Two drives at right angles make up a robot's shoulder, and this part holds both; 120 are needed a year. Measured from where their axes cross, the bending drive looks toward −z and its flange bears at z = −37; its gear is 90 mm across, its body 78, and ten M3 screws sit on an 84 mm circle. The rolling drive looks toward +x and bears at x = 111.5, with 80, 58 and 74 mm. The screws reach 7 mm past each flange. Coloured rings 8 mm wide, with bores of 106 and 92 mm, sit round the outputs at z = −72 and x = 138. Boards and cables behind the drives reach to z = 50 and back to x = 30, and must be accessible once both are in. Up to 113 N m pass between the drives.

The part is a short elbow between two bored seats. Sand casting in A356 over a core gives its bulged outside and hollow inside in one piece; seats and threads are then machined.

Each drive is screwed to a 9 mm wall, which holds the full 7 mm of thread. At 113 N m, each of the ten screws on the 84 mm circle answers for 113 / (10 × 0.042) = 269 N. Outside the seats, 8 mm wide spigots take the two rings.

The side behind both drives stays open, so boards, plugs and clamps can be reached. That opening would weaken the neck, so its trough is 8 mm thick and two 5 mm braces rise from one drive's wall to the other's, making it a deep beam. Four M3 threads round the bending drive take a separate cover.

CAD program (CadQuery, mm):

```python
"""Shoulder housing. Casting that carries a bending cartridge (along Z) and a rolling one (along X)."""

import math
import cadquery as cq

BENDING, ROLLING = range(2)  # rows of the tables below
RING_D = (110, 96)
RING_AT = (72, 138)  # from the middle of the shoulder
RING_W = 8
RING_WALL = 2
DRAFT = 1.2  # of all castings
SLOPE = math.tan(math.radians(DRAFT))
FLANGE_T = 6

G20 = dict(od=90, screws=12, high=29, motor=70)
G17 = dict(od=80, screws=12, high=26.5, motor=50)
GEARS = (G20, G17)
SINK = (0, 6)  # how far each output flange stands into its link
DECK_T = 9  # the wall that a cartridge is screwed to
BULB = (
    (54.5, -68, -54.5, -68, 54.5), (55, -64, -58, -42, 56.5), (57, -61, -64, -12, 60.5), (59.5, -59, -62, 19, 64), (62.5, -57.5, -45, 46, 66), (67, -56, -17, 64, 66),
    (74, -54.5, 14, 67, 64.5), (84, -53, 45, 62, 61), (98, -51, 76, 55.5, 56), (115, -49, 105, 50.5, 51), (134, -47.5, 134, 47.5, 47.5))
SEAM = ((-80, -39), (-10, -39), (45, -33), (76, -14), (89, 22), (93, 80))  # of the dome, seen along Y
TROUGH_WALL, GUSSET_X = 8, 44  # the open neck between the housing's two cartridges
RIB_T, BRACE_X, BRACE_Y, BRACE_TOP = 5, 27, 36, 26  # the two braces, under the dome
POST_R = 45.5
POST_ANGLES = (66, 130)  # round the bending axis

RING_FRAMES = (  # Z toward the output; X is where the board's plugs lie
    cq.Plane((0, 0, -RING_AT[BENDING]), (-1, 0, 0), (0, 0, -1)),
    cq.Plane((RING_AT[ROLLING], 0, 0), (0, 0, 1), (1, 0, 0)),
)


def section(half, height):
    """The outline across the housing: half wide and height high to each side. Both halves lean in from the middle by the draft."""
    lean, edges = min(SLOPE * height, 0.6 * half), []
    for high in (height, -height):
        fine = []
        for step in range(401):
            c, s = math.cos(step * math.pi / 400), math.sin(step * math.pi / 400) * (step < 400)
            fine.append(cq.Vector((half - lean * s) * c, high * s, 0))
        run = [0]
        for a, b in zip(fine, fine[1:]):
            run.append(run[-1] + (b - a).Length)
        points = [fine[0]]
        for j in range(1, 18):
            s = run[-1] * j / 18
            i = max(n for n in range(400) if run[n] <= s)
            points.append(fine[i] + (fine[i + 1] - fine[i]) * ((s - run[i]) / (run[i + 1] - run[i])))
        points.append(fine[-1])
        ways = [cq.Vector(-lean, way * high, 0).normalized() * (run[-1] / 18) for way in (1, -1)]
        edges.append(cq.Edge.makeSpline(points, tangents=ways, parameters=list(range(19)), scale=False))
    return cq.Wire.assembleEdges(edges)


def bulb_body(wall=0):
    """The housing with its dome, from ring to ring; with wall, the room inside."""
    wires = []
    for ix, iz, ox, oz, half in BULB:
        inner, outer = cq.Vector(ix, 0, iz), cq.Vector(ox, 0, oz)
        way, long = (inner - outer).normalized(), (inner - outer).Length / 2 - wall
        fan = cq.Plane((inner + outer) * 0.5, way, way.cross(cq.Vector(0, 1, 0)))
        wires.append(section(long, half - wall).moved(cq.Location(fan)))
    return cq.Workplane(obj=cq.Solid.makeLoft(wires))


def dome_zone(reach=90):
    """All that lies on the dome's side of the seam."""
    shift = cq.Vector(1, 0, -1) * (reach * SLOPE)
    middle = cq.Workplane("XZ").spline(SEAM).lineTo(SEAM[0][0], 110).close().val()
    wires = [
        middle.translate(shift - cq.Vector(0, reach, 0)),
        middle,
        middle.translate(shift + cq.Vector(0, reach, 0)),
    ]
    return cq.Workplane(obj=cq.Solid.makeLoft(wires, True))


def seat_z(j):
    """From ring j to its gear's seat."""
    return SINK[j] - GEARS[j]["high"]


def gear_room(j):
    return max(RING_D[j] - 12, GEARS[j]["od"] + 1)


# The top of the wall that carries the bending cartridge
deck_z = -RING_AT[BENDING] - seat_z(BENDING) + FLANGE_T + DECK_T
# The back of the wall that carries the rolling cartridge
wall_x = RING_AT[ROLLING] + seat_z(ROLLING) - FLANGE_T - DECK_T


def cartridge_seat(j):
    """What is bored out behind ring j."""
    ring, seat, face = RING_FRAMES[j], seat_z(j) - FLANGE_T, RING_W / 2
    room, body = gear_room(j) / 2, (GEARS[j]["motor"] + 8) / 2
    return (
        cq.Workplane(cq.Plane(ring.origin, ring.xDir, ring.xDir.cross(ring.zDir)))
        .polyline([
            (0, face + 1), (room, face + 1), (room, seat),
            (body + 0.5, seat), (body, seat - 0.5),
            (body, seat - DECK_T - 1), (0, seat - DECK_T - 1),
        ])
        .close()
        .revolve(360, (0, 0, 0), (0, 1, 0))
    )


def housing_braces(thick):
    """Two webs from the deck up to the rolling cartridge's wall, which make the open neck a deep beam."""
    side = [(BRACE_X, deck_z - 35), (BRACE_X, deck_z + 6), (wall_x - 22, BRACE_TOP), (wall_x + 1, BRACE_TOP), (wall_x + 1, deck_z - 35)]
    return (
        cq.Workplane("XZ")
        .polyline(side)
        .close()
        .extrude(BRACE_Y + thick, both=True)
        .cut(cq.Workplane("XY").box(500, 2 * BRACE_Y, 500))
    )


housing_deck = cq.Workplane("XY", origin=(0, 0, deck_z)).circle(POST_R + 6.5).extrude(-70)

# What the dome covers, less the deck and braces that stand up into it
housing_mouth = dome_zone().cut(housing_deck).cut(housing_braces(RIB_T))

# The cored room between the two cartridges' walls
above = (
    cq.Workplane("XZ")
    .polyline([
        (-100, deck_z - 4), (GUSSET_X, deck_z - 4), (GUSSET_X + deck_z + 54, -58),
        (wall_x, -58), (wall_x, 100), (-100, 100),
    ])
    .close()
    .extrude(500, both=True)
)
housing_room = bulb_body(TROUGH_WALL).intersect(above).cut(housing_deck).cut(housing_braces(30))
housing_room = cq.Workplane(obj=max(housing_room.solids().vals(), key=lambda s: s.Volume()))

housing = bulb_body().cut(housing_mouth).cut(housing_room)

for j in (BENDING, ROLLING):
    g, ring = GEARS[j], RING_FRAMES[j]
    spigot = cq.Workplane(ring).circle(RING_D[j] / 2 - RING_WALL).extrude(RING_W / 2, both=True)  # of the blue ring
    holes = [(n + 0.5) * 360 / g["screws"] for n in range(g["screws"])]
    short = holes[len(holes) // 4::len(holes) // 2]  # two screws of each circle hold the cartridge together
    long = [math.radians(a) for a in holes if a not in short]
    pcd = g["od"] - 6
    screws = (
        cq.Workplane(ring)
        .workplane(offset=seat_z(j) - FLANGE_T)
        .pushPoints([(pcd / 2 * math.cos(a), pcd / 2 * math.sin(a)) for a in long])
        .circle(3 / 2)
        .extrude(-DECK_T - 0.5)
    )
    housing = housing.union(spigot).cut(cartridge_seat(j)).cut(screws)

dome_posts = [
    (POST_R * math.cos(math.radians(angle)), side * POST_R * math.sin(math.radians(angle)))
    for angle in POST_ANGLES for side in (1, -1)
]
posts = cq.Workplane("XY", origin=(0, 0, deck_z - 1)).pushPoints(dome_posts)
housing = housing.cut(posts.circle(5).extrude(80))
posts = cq.Workplane("XY", origin=(0, 0, deck_z - 1)).pushPoints(dome_posts)
housing = housing.cut(posts.circle(3 / 2).extrude(-7))

result = housing
```
